One of the wheels in a battery-free turn counter: the motor's pinion drives it, and a sensor reads the angle of a magnet on its end. The count needs exactly 41 teeth here.

- Pinion: 20 teeth, module 0.5, brass, 15.25 mm away, teeth from z = 0 to 3. The wheel turns at up to 2,120 rpm with almost no load.
- Pin: fixed, hardened steel, 2.5 mm, from the pocket's floor at z = 0 to z = 3.5.
- Pocket: 23.5 mm across.
- Steel plate above, from z = 3.5 to 5.5, with an 8 mm hole on the pin's axis; it keeps the wheel in.
- Magnet: disc, 4 x 2.5 mm, outer face at z = 6.6. It must neither turn nor come loose.
- Sensor board at z = 9.5.
- Ten years on one film of grease. 300 a year.

Acetal runs on a steel pin with little grease and weighs next to nothing. At 300 a year a mould would not pay, so the blank is turned and the 41 teeth are hobbed, 0.06 mm thin so that the mesh never binds.

The toothed rim is 21.5 mm across and 3 mm wide. A 0.3 mm boss lifts it off the floor, and the plate above leaves 0.2 mm of float. Only the 7 mm hub passes the plate's 8 mm hole, carrying the magnet up to the sensor.

The bore is 2.55 mm, for 0.05 mm of play on the pin, and ends at z = 4.1, above the pin's tip. There the magnet is pressed into a 3.92 mm seat. Acetal bonds poorly, so a lip is folded over the magnet with a hot tip instead of relying on glue: 0.4 mm thick, with a 3.2 mm opening.

CAD program (CadQuery, mm):

```python
"""Counting wheel 41."""

import math
import cadquery as cq

PLASTIC_PRESS = 0.08
COUNT_MODULE = 0.5
WHEEL_TEETH = 41
COUNT_BACKLASH = 0.06
WHEEL_BOSS = 0.3
WHEEL_FACE = 3
WHEEL_L = 7
WHEEL_HUB_D = 7
WHEEL_BORE = 2.55
WHEEL_EDGE = 0.2
MAGNET_D = 4
MAGNET_T = 2.5
STAKE_D, STAKE_T = 3.2, 0.4  # a lip over each wheel's magnet


def polar(r, angle):
    return r * math.cos(math.radians(angle)), r * math.sin(math.radians(angle))


def flank(module, teeth, thinner, r0, r1, count=5):
    """(radius, half the tooth's angle) up a 20 degree involute."""
    base = module * teeth / 2 * math.cos(math.radians(20))
    involute = lambda r: math.sqrt((r / base) ** 2 - 1) - math.acos(base / r)
    half = (math.pi * module / 2 - thinner) / (module * teeth) + involute(module * teeth / 2)
    low = max(r0, base)
    return [(r, math.degrees(half - involute(r))) for r in (low + (r1 - low) * k / (count - 1) for k in range(count))]


def tooth_spaces(module, teeth, backlash, z, face):
    """The gaps of a spur gear from height z; a tooth stands on +x."""
    pitch_r = module * teeth / 2
    root_r = pitch_r - 1.25 * module
    side = [(r, 180 / teeth - half) for r, half in flank(module, teeth, backlash, root_r, pitch_r + 1.2 * module)]
    (low_r, low_a), (mid_r, mid_a), (top_r, top_a) = side[::2]
    outline = cq.Workplane("XY", origin=(0, 0, z)).moveTo(*polar(root_r, -low_a))
    if low_r - root_r > 1e-6:
        outline = outline.lineTo(*polar(low_r, -low_a))
    outline = (
        outline.threePointArc(polar(mid_r, -mid_a), polar(top_r, -top_a))
        .lineTo(*polar(top_r, top_a))
        .threePointArc(polar(mid_r, mid_a), polar(low_r, low_a))
    )
    if low_r - root_r > 1e-6:
        outline = outline.lineTo(*polar(root_r, low_a))
    gap = outline.close().extrude(face).val()
    return cq.Workplane("XY").polarArray(0, 180 / teeth, 360, teeth).eachpoint(lambda loc: gap.moved(loc))


def tip_d(module, teeth):
    return module * (teeth + 2)


MAGNET_Z = WHEEL_L - STAKE_T - MAGNET_T

hub_r = WHEEL_HUB_D / 2
tip_r = tip_d(COUNT_MODULE, WHEEL_TEETH) / 2
bore_r = WHEEL_BORE / 2
seat_r = (MAGNET_D - PLASTIC_PRESS) / 2
stake_r = STAKE_D / 2

wheel_41 = (
    cq.Workplane("XZ")
    .polyline(
        [
            (bore_r, 0),
            (hub_r, 0),
            (hub_r, WHEEL_BOSS),
            (tip_r, WHEEL_BOSS),
            (tip_r, WHEEL_BOSS + WHEEL_FACE),
            (hub_r, WHEEL_BOSS + WHEEL_FACE),
            (hub_r, WHEEL_L - WHEEL_EDGE),
            (hub_r - WHEEL_EDGE, WHEEL_L),
            (stake_r, WHEEL_L),
            (stake_r, WHEEL_L - STAKE_T),
            (seat_r, WHEEL_L - STAKE_T),
            (seat_r, MAGNET_Z),
            (bore_r, MAGNET_Z),
        ]
    )
    .close()
    .revolve(360, (0, 0, 0), (0, 1, 0))
    .cut(tooth_spaces(COUNT_MODULE, WHEEL_TEETH, COUNT_BACKLASH, WHEEL_BOSS, WHEEL_FACE))
)

result = wheel_41
```
